Please design the sensing diaphragm of a gas regulator. Outlet gas below it, normally 7 bar and 8.7 at most, balances a spring above. The effective area should be about 1,380 mm².

The datum is a sealing bead on the body, 0.2 mm wide, just outside a 54 mm circle. A clamp ring presses the rim on to it with 15 kN, and its skirt, 55.9 mm in bore, surrounds the edge. Inside 49 mm diameter the clamp ring leaves 1.3 mm of free height above the rim. A spring plate backs the centre from above, out to 35 mm, and a 9 mm pusher touches it from below.

The centre moves 0.75 mm down and 0.3 mm up, many times a day. It sees silane, hydrogen and purge vacuum, and must be helium-tight. 3,000 a year.

Flat foil would have to stretch for every movement, so I press one convolution between diameters 35 and 49, the ring that nothing backs. The mean diameter of 42 gives 1,385 mm² of effective area. The wave is three smooth arcs, 0.65 mm high, which leaves another 0.65 mm free below the clamp ring.

The centre stays flat for the spring plate and pusher. The rim stays flat for the bead, and all sealing is metal to metal. At 55.4 mm outside, the disc drops into the clamp ring's skirt with 0.5 mm of play and still covers the bead.

The foil is 0.15 mm of 316L, blanked and then pressed in a nest. It must be ordered hard-rolled, with a yield of 965 MPa or more, because annealed sheet would take a set. Fatigue life remains to be tested.

The model, in FreeCAD:

```python
"""Diaphragm."""

import math

import FreeCAD as App
import Part
from FreeCAD import Vector

FOIL, FOIL_D, WAVE_IN, WAVE_OUT, WAVE_H = 0.15, 55.4, 35, 49, 0.65  # one convolution


def foil_face(lift, r_out):
    """The diaphragm's underside (lift 0) or top (lift FOIL), from the axis outward: flat, a wave of three arcs, flat."""
    quarter, mid = (WAVE_OUT - WAVE_IN) / 8, (WAVE_OUT + WAVE_IN) / 4
    r = (quarter**2 + WAVE_H**2 / 4) / WAVE_H
    x, z = quarter * (1 + lift / r), WAVE_H / 2 + lift * (1 - WAVE_H / 2 / r)
    # halfway along the outer arcs, from the ends of the wave
    half = math.asin(quarter / r) / 2
    dx, dz = (r - lift) * math.sin(half), r - (r - lift) * math.cos(half)

    start, end = Vector(WAVE_IN / 2, 0, lift), Vector(WAVE_OUT / 2, 0, lift)
    rise, fall = Vector(mid - x, 0, z), Vector(mid + x, 0, z)
    return [
        Part.LineSegment(Vector(0, 0, lift), start).toShape(),
        Part.Arc(start, Vector(WAVE_IN / 2 + dx, 0, dz), rise).toShape(),
        Part.Arc(rise, Vector(mid, 0, WAVE_H + lift), fall).toShape(),
        Part.Arc(fall, Vector(WAVE_OUT / 2 - dx, 0, dz), end).toShape(),
        Part.LineSegment(end, Vector(r_out, 0, lift)).toShape(),
    ]


r = FOIL_D / 2
rim = Part.LineSegment(Vector(r, 0, 0), Vector(r, 0, FOIL)).toShape()
axis = Part.LineSegment(Vector(0, 0, FOIL), Vector(0, 0, 0)).toShape()
profile = Part.Wire(foil_face(0, r) + [rim] + foil_face(FOIL, r)[::-1] + [axis])
diaphragm = Part.Face(profile).revolve(Vector(0, 0, 0), Vector(0, 0, 1), 360)

result = diaphragm
Part.show(result)
```
